We need the plate that sits on a robot arm's four posts and holds its waist reducer. Take the waist axis as datum. The posts are 14 mm round, on a 90 mm square, each with an M6 screw from above. The reducer comes up from below. Its 63 mm body passes through the plate, and its 79 mm flange is held against the underside by six M4 screws from below, on a 71 mm circle. Two stop pins with 14 mm shanks stand on top at x = ±22.5, y = 42.4 mm, and each may take 1.2 kN sideways. A 4 mm gauge pin passes at (37, −32). The turning link runs 16.5 mm above the plate; its own 16 mm stop pin hangs from it at 48 mm radius, down to 2.5 mm above the plate. Cables pass outside a 120 mm square. Peak loads are 54 N m of twist and 82 N m of tipping. Twenty a year.

A flat plate of 6061, milled and anodised, does this without tooling. It is 108 mm square, which leaves 2 mm of metal outside the post recesses and stays inside the cables' path. At 10 mm thick it gives the reducer's M4 screws two and a half diameters of thread, tapped right through.

The central bore is 63.02 mm, so the reducer's body centres itself in it. The posts sit in recesses 1.5 mm deep on the underside, which fix the square without dowels and leave 8.5 mm under the M6 heads. The stop pins get plain 14 mm bores with a lead-in and are pressed through the full thickness. About 9 mm of metal stays between them and the central bore. The gauge hole is 4.02 mm, a sliding fit for the pin.

The part in CadQuery (millimetres):

```python
"""Top plate."""

import math
import cadquery as cq

REDUCER_BODY, REDUCER_PCD, REDUCER_M = 63, 71, 4
M6_HOLE = 6.6
SLIP = 0.02
LEAD_IN = 0.3
RECESS = 1.5
STOP_D = 16
STOP_STEP = 2
J1_STOP_R = 48
J1_STOP_ANGLE = 152
ZERO_D = 4
J1_ZERO = (37, -32)
POST_D, POST_XY = 14, 45
TOP_W, TOP_T, TOP_CHAMFER = 108, 10, 3

# The stops' angles are measured from -Y
stop_x = J1_STOP_R * math.sin(math.radians(J1_STOP_ANGLE))
stop_y = -J1_STOP_R * math.cos(math.radians(J1_STOP_ANGLE))
J1_STOPS = [(stop_x, stop_y), (-stop_x, stop_y)]

plate = (
    cq.Workplane("XY")
    .box(TOP_W, TOP_W, TOP_T, centered=(True, True, False))
    .edges("|Z")
    .chamfer(TOP_CHAMFER)
)

# Seats for the reducer and the posts, with their lead-ins underneath
plate = (
    plate.faces("<Z").workplane(origin=(0, 0, 0))
    .hole(REDUCER_BODY + SLIP)
    .faces("<Z").workplane(origin=(0, 0, 0))
    .rarray(2 * POST_XY, 2 * POST_XY, 2, 2)
    .circle(POST_D / 2)
    .cutBlind(-RECESS)
    .faces("<Z").edges("%CIRCLE")
    .chamfer(LEAD_IN)
)

# Seats for the stops, with their lead-ins on top
plate = (
    plate.faces(">Z").workplane(origin=(0, 0, 0))
    .pushPoints(J1_STOPS)
    .hole(STOP_D - STOP_STEP)
    .faces(">Z").edges("%CIRCLE").edges(cq.selectors.RadiusNthSelector(0))
    .chamfer(LEAD_IN)
)

# Reducer threads, zero hole and post screw clearances
plate = (
    plate.faces(">Z").workplane(origin=(0, 0, 0))
    .polarArray(REDUCER_PCD / 2, 30, 360, 6)
    .hole(REDUCER_M)
    .faces(">Z").workplane(origin=(0, 0, 0))
    .pushPoints([J1_ZERO])
    .hole(ZERO_D + SLIP)
    .faces(">Z").workplane(origin=(0, 0, 0))
    .rarray(2 * POST_XY, 2 * POST_XY, 2, 2)
    .hole(M6_HOLE)
)

result = plate
```
